- Joins a robot's wheel motor to the gear that holds it upright.
- Datum: the gear's outer end face, on its axis.
- Gear: 25 mm across, with a 10 mm bore. Four M3 x 30 screws come through it on an 18 mm circle, at 45 degrees to the upright, and reach 8 mm past the datum. A 3 mm dowel at 9 mm radius, level with the axis and to the right seen from the motor, sets the angle.
- The gear's bearing ends at the datum. Its inner ring is 27.4 mm outside and should be held too.
- The arm round it turns against this part. Its face stands 1 mm past the datum, round a 32 mm opening.
- Motor: flat back 8.5 mm past the datum, with M2.5 threads 17.3 mm to each side, 4 mm below and 18 mm above the axis.
- Room: 55 mm wide, from 23 mm below to 57 mm above.
- Load: 44 N at the tyre, 85 mm past the datum; torque 2.7 N m, 5.5 at peak.
- 20 needed a year.

The tyre's load tilts this joint by 44 N x 85 mm = 3.7 N m. Clamped plastic would creep and let the wheel lean, so the path from gear to motor is all metal, in 7075.

It starts as a turned piece: a 9.98 mm pilot, 3 mm long, centres it in the gear, and a 27.4 mm boss covers both the gear's end and the bearing's inner ring, clear of the arm's opening. The round flange above is then milled to a plate 40 mm wide and 36.5 mm high.

The M3 threads run through the full 8.5 mm, so the screws hold over 8 mm and end short of the motor.

The plate is 3 mm thick. The tilt puts 3.7 N m / 22 mm / 2 = 85 N on each motor screw, at most 11.3 mm from the boss. Over half the plate's width that is about 32 MPa.

The model, in FreeCAD:

```python
"""Carrier plate."""

import math
import FreeCAD as App
import Part
from FreeCAD import Vector

M25_CLOSE = 2.7
SEAT_GRIP = 0.01
SLIP = 0.02
BREAK = 0.5
ARM_BEARING = (25, 32, 4, 27.4)  # 6705
SERVO_ROWS, SERVO_PITCH = (-4, 18, 40), 34.6
PIN_D = 3
ARM_U = 34
DISC_T = 4.5
PILOT_L = 3
OUTER_SEAT_U = 55
PLANET_U, PLANET_BORE, PLANET_PCD = (ARM_U + DISC_T, OUTER_SEAT_U + ARM_BEARING[2]), 10, 18
CARRIER_U = 61
BACK_T = 6.5
CARRIER_PLATE, PLATE_T = (40, -14.5, 22, 4), 3  # width, lower and upper edge, corner
PLATE_DOWEL_L = 10


def polar(r, angle):
    return r * math.cos(math.radians(angle)), r * math.sin(math.radians(angle))


def circle_of(pcd, count, start=0):
    return [polar(pcd / 2, start + 360 * k / count) for k in range(count)]


def both(x, *rest):
    """A spot and its twin on the other side."""
    return [(-x, *rest), (x, *rest)]


def servo_holes(*rows):
    return [spot for row in rows for spot in both(SERVO_PITCH / 2, SERVO_ROWS[row])]


def boss(d, start, end, *spots):
    return [Part.makeCylinder(d / 2, end - start, Vector(x, y, start)) for x, y in spots or [(0, 0)]]


def rounded_plate(sizes, z, thickness):
    width, low, high, corner = sizes
    box = Part.makeBox(width, high - low, thickness, Vector(-width / 2, low, z))
    upright = [e for e in box.Edges if abs(e.Vertexes[0].Z - e.Vertexes[1].Z) > thickness / 2]
    return box.makeFillet(corner, upright)


PLANET_SCREWS, PLANET_DOWEL = circle_of(PLANET_PCD, 4, 45), (PLANET_PCD / 2, 0)

PLATE_TOP = CARRIER_U + BACK_T - PLANET_U[1]


def make_carrier_plate():
    """Joins the wheel servo to the planet. Its boss meets the planet's outer bearing on z = 0"""
    pilot_d = PLANET_BORE - SLIP
    pilot_end = Part.makeCone(pilot_d / 2 - BREAK, pilot_d / 2, BREAK, Vector(0, 0, -PILOT_L))
    plate = pilot_end.multiFuse([
        *boss(pilot_d, BREAK - PILOT_L, 0),
        *boss(ARM_BEARING[3], 0, PLATE_TOP - PLATE_T),
        rounded_plate(CARRIER_PLATE, PLATE_TOP - PLATE_T, PLATE_T),
    ]).removeSplitter()
    holes = [
        *boss(3, 0, PLATE_TOP, *PLANET_SCREWS),  # M3
        *boss(PIN_D - SEAT_GRIP, 0, PLATE_DOWEL_L / 2, PLANET_DOWEL),
        *boss(M25_CLOSE, 0, PLATE_TOP, *servo_holes(0, 1)),
    ]
    return plate.cut(holes).removeSplitter()


result = make_carrier_plate()
Part.show(result)
```
